- Stiffens the pad that presses on a load's top, and carries the load's weight when a pallet inverter is upside down.
- The pad is a 4 mm stainless sheet, 1,060 mm wide. At its rear corners it is notched to 960 mm for gripping fingers that pass close by.
- Four stiffeners lie across the pad, 383 mm apart, all to one drawing.
- Under load they bottom on two arms whose middles are 770 mm apart. At rest, 56 mm separates the sheet's top from the arms, and at least 12 mm of this must stay free for the pad's springing.
- The outer two also carry hanging bosses, 290 mm either side of the middle.
- Total force on the pad: 21 kN, at short peaks 28 kN, spread evenly.
- Dusty hall, contact with packed goods. 48 a year.

The pad is 1,190 mm long and each inner stiffener backs a strip of 383 mm, so these two take the most: 21 x 383 / 1,190 = 6.76 kN each, reckoned as spread over the stiffener's length and supported at two points 770 mm apart. The available height is 56 - 12 = 44 mm, so a 40 mm square tube fits and leaves 16 mm of spring travel.

The moment in the middle is 6.76 / 2 x (385 - 235) mm, about 0.51 kN m. With a 3 mm wall and round corners the tube has 4.66 cm³, so that is 109 MPa, at the peak 145. 304 yields at about 210, so it holds, before counting the help of the sheet. The tube's flat top also gives the bosses and the arms something square to bear on.

Stainless 304 matches the sheet, so the two can be TIG welded and left unpainted near the goods.

The length is 940 mm, 10 mm inside the notched width at each end. The rearmost rib sets this; using it for all four keeps one saw setting. Ends are cut square and there are no holes.

The part in build123d (millimetres):

```python
"""Pad rib."""

from build123d import *

SIDES = (-1, 1)
PAD = (1060, 1190, 4)
PAD_NOTCH = (50, 220)  # way for the closed fingers
PAD_RIB = (40, 40, 3)
PAD_RIB_L = PAD[0] - 2 * PAD_NOTCH[0] - 20
section = PAD_RIB
length = PAD_RIB_L
mitred = (0, 0)

width, height, wall = section
with BuildPart() as part:
    with BuildSketch(Plane.YZ):
        RectangleRounded(width, height, 2 * wall)
        RectangleRounded(width - 2 * wall, height - 2 * wall, wall, mode=Mode.SUBTRACT)
    extrude(amount=length / 2 + width * any(mitred), both=True)
    for end, slope in zip(SIDES, mitred) if any(mitred) else ():
        split(bisect_by=Plane((end * length / 2, 0, 0), z_dir=(-end, end * slope, 0)))

result = part.part
```
